Body of a gantry robot's cross slide, 300 a year. Datum: middle of the mounting face (z = 0), far end y = 0.

- Ends: a cap at y = 0 and a housing at y = 608. Their lugs enter 16 mm, at x ±22 to ±35.4, z 8 to 30. M4 screws hold them from below at x ±25.5, 8 mm in; M3 from the sides at z 24, 6 mm in.
- Beam below, touching at x ±7 to ±29.5: M5 screws at x ±24, y 79, 229, 379, 529; 5 mm dowels at x 24, y 154 and 454.
- Inside: a 15 mm guide rail on z 5, fifteen M3 screws every 40 mm from y 24. The carriage's core is 42 wide up to z 46.5; its 27 mm neck leaves through the top.
- A 37 mm steel sealing band lies at z 51 on two magnetic strips, 3.5 by 1. A moving cover passes at z 51.7.

The body lies on its side. Head and payload, 95 N, hang 128 mm from the mounting face. Dusty air.

Everything inside runs straight from end to end, so the section is extruded in 6063-T6 and cut to 608 mm. Only the rail's seat needs better accuracy: a 15.05 mm groove, milled down to z 5 through the open top.

The top slot is 30 mm wide, 1.5 mm clear of the neck on each side, and the ceiling at z 48 clears the core by 1.5 mm. A recess 37 wide and 1 deep takes the strips, so that they lie level with the top face.

Walls are 2 mm and the floor is 2.5. Two ribs, 8 mm high, give the M5 screws their thread and carry the lugs. One dowel enters a hole and the other a slot, so their pitch needn't match exactly.

The hanging load makes 95 × 0.128 = 12 N m. From the lower edge of the beam's contact to the upper screws is 53 mm, so even a single screw would see only 230 N.

The part in CadQuery (millimetres):

```python
"""Y body."""

import cadquery as cq

CLEAR = {2.5: 2.9, 3: 3.4, 4: 4.5, 5: 5.5, 6: 6.6}
SINK = {3: 6.72, 4: 8.96}  # countersinks for ISO 10642 heads
LEAD_IN = 0.5
EASY = 0.02
DOWEL_SLOT = 2

LENGTH = 608  # of the body
RAIL_SCREWS = 15
FEET = 4  # pairs of mounting threads
SLIDE_W = 75
SLIDE_H = 51
SLIDE_WALL, SLIDE_FLOOR, SLOT_W, SIDE_GROOVE = 2, 2.5, 30, (33, 35.5)
RIB_H, SEAT_W, SEAT_H, SEAT_RIM = 8, 22, 5, 1  # the floor's ribs and the guide's seat
FOOT_GAUGE, FOOT_PITCH, FOOT_DOWELS = 48, 150, 300
RAIL_W = 15
RAIL_PITCH = 40
NECK_TOP = 48
BAND_W = 37
MAGNET_T = 1
LUG_SCREW = (25.5, 8)
SIDE_SCREW = (6, 24)

SIDE = SLIDE_W / 2


def outline(points):
    """A sketch through (a, b) corners; (a, b, r) rounds that corner."""
    corners = [p[:2] for p in points]
    sketch = cq.Sketch().polygon(corners + corners[:1])
    for a, b, r in [p for p in points if len(p) == 3]:
        sketch = sketch.reset().vertices(cq.selectors.NearestToPointSelector((a, b, 0))).fillet(r)
    return sketch.reset()


def mirrored(half):
    return half + [(-p[0], *p[1:]) for p in reversed(half)]


def body_section():
    inner, low, high = SIDE - SLIDE_WALL, *SIDE_GROOVE
    seat = (RAIL_W + 0.05) / 2
    return mirrored([
        (SIDE - 1, 0, 1), (SIDE, 3), (SIDE, low), (SIDE - 2, low), (SIDE - 2, high), (SIDE, high), (SIDE - 1, SLIDE_H - 1, 1.5), (26, SLIDE_H),
        (BAND_W / 2, SLIDE_H), (BAND_W / 2, SLIDE_H - MAGNET_T), (SLOT_W / 2, SLIDE_H - MAGNET_T), (SLOT_W / 2, NECK_TOP), (inner - 0.5, NECK_TOP - 0.5, 2),
        (inner, high + 3), (inner - 2, high + 1.5), (inner - 2, low - 1), (inner, low - 2.5), (inner, SLIDE_FLOOR, 1), (30, SLIDE_FLOOR, 1), (30, RIB_H),
        (20, RIB_H), (20, SLIDE_FLOOR, 1), (SEAT_W / 2, SLIDE_FLOOR, 1), (SEAT_W / 2, SEAT_H + SEAT_RIM),
        (seat, SEAT_H + SEAT_RIM), (seat, SEAT_H)])  # the guide's seat


body = cq.Workplane("XZ").placeSketch(outline(body_section())).extrude(-LENGTH)

# The underside, seen from below: its local y runs towards the end at y = 0
underside = cq.Workplane(cq.Plane(origin=(0, LENGTH / 2, 0), xDir=(1, 0, 0), normal=(0, 0, -1)))

body = (
    body.copyWorkplane(underside)
    # rail threads
    .rarray(1, RAIL_PITCH, 1, RAIL_SCREWS)
    .hole(3, SEAT_H)
    # lug screws
    .rarray(2 * LUG_SCREW[0], LENGTH - 2 * LUG_SCREW[1], 2, 2)
    .cskHole(CLEAR[4], SINK[4], 90, RIB_H)
    # mounting threads
    .rarray(FOOT_GAUGE, FOOT_PITCH, 2, FEET)
    .hole(5, RIB_H)
    # dowel hole
    .pushPoints([(FOOT_GAUGE / 2, -FOOT_DOWELS / 2)])
    .cskHole(5 + EASY, 5 + EASY + 2 * LEAD_IN, 90, RIB_H)
    # dowel slot
    .pushPoints([(FOOT_GAUGE / 2, FOOT_DOWELS / 2)])
    .slot2D(DOWEL_SLOT + 5 + EASY, 5 + EASY, 90)
    .cutBlind(-RIB_H)
)

# left and right side screws
for x in (-SIDE, SIDE):
    wall = cq.Workplane(cq.Plane(origin=(x, LENGTH / 2, SIDE_SCREW[1]), xDir=(0, 1, 0), normal=(x, 0, 0)))
    body = body.copyWorkplane(wall).rarray(LENGTH - 2 * SIDE_SCREW[0], 1, 2, 1).hole(CLEAR[3], SLIDE_WALL)

result = body
```
